Six of these pieces tie the steel subframe of an inspection truck to the carrier's frame. They stand in pairs 1.15, 2.15 and 3.33 m behind the front axle, and the subframe lies on the frame as far back as 3.77 m. Taking the top of the carrier's rail as datum, its web reaches 180 mm down and the subframe's rail 200 mm up, with their outer faces flush, and the web has two holes for M12 bolts, 90 mm apart and 110 mm below the datum. Together the six must hold the 2.6 t carrier when the outriggers lift it, and 5 t of superstructure under 0.8 g braking, on salted roads; 60 are needed a year.

Because the two faces are flush, a flat plate can bridge the joint. I weld its upper half to the subframe and bolt its lower half, so nothing is welded to the carrier's frame.

Braking gives 5,000 x 0.8 x 9.81 / 6 = 6.5 kN a plate. Lifting is not shared evenly: with its engine and cab, the carrier has its centre of mass about 0.7 m behind the front axle, ahead of all six plates. It hangs from the front pair while its tail presses up against the subframe's rear end, so each front plate carries up to 2,600 x 9.81 x (3.77 - 0.7) / (3.77 - 1.15) / 2 = 14.9 kN. Together that is 16.3 kN, or 8.2 kN a bolt, which presses on the 8 mm plate with 85 MPa, still far below the steel's yield of 355 MPa. Braking also bends it at the joint with 6.5 kN x 110 mm; over a width of 160 mm that is 21 MPa.

The plate is 290 mm high, 145 on each rail. Its 13.5 mm holes lie 35 mm from the bottom and side edges. It is laser-cut from S355, with 15 mm corner radii. Against the salt it is painted with the subframe after welding, the back of its lower half too, before that is bolted to the carrier.

The model, in CadQuery:

```python
"""Shear plate."""

import cadquery as cq

SHEAR_BOLTS = [(-45, -110), (45, -110)]
CLEAR = {3: 3.4, 4: 4.5, 5: 5.5, 6: 6.6, 8: 9, 10: 11, 12: 13.5, 16: 17.5, 20: 22}


def make_shear_plate():
    return (
        cq.Workplane("XY")
        .rect(160, 290)
        .extrude(8)
        .edges("|Z")
        .fillet(15)
        .cut(cq.Workplane("XY").pushPoints(SHEAR_BOLTS).circle(CLEAR[12] / 2).extrude(8))
    )


result = make_shear_plate()
```
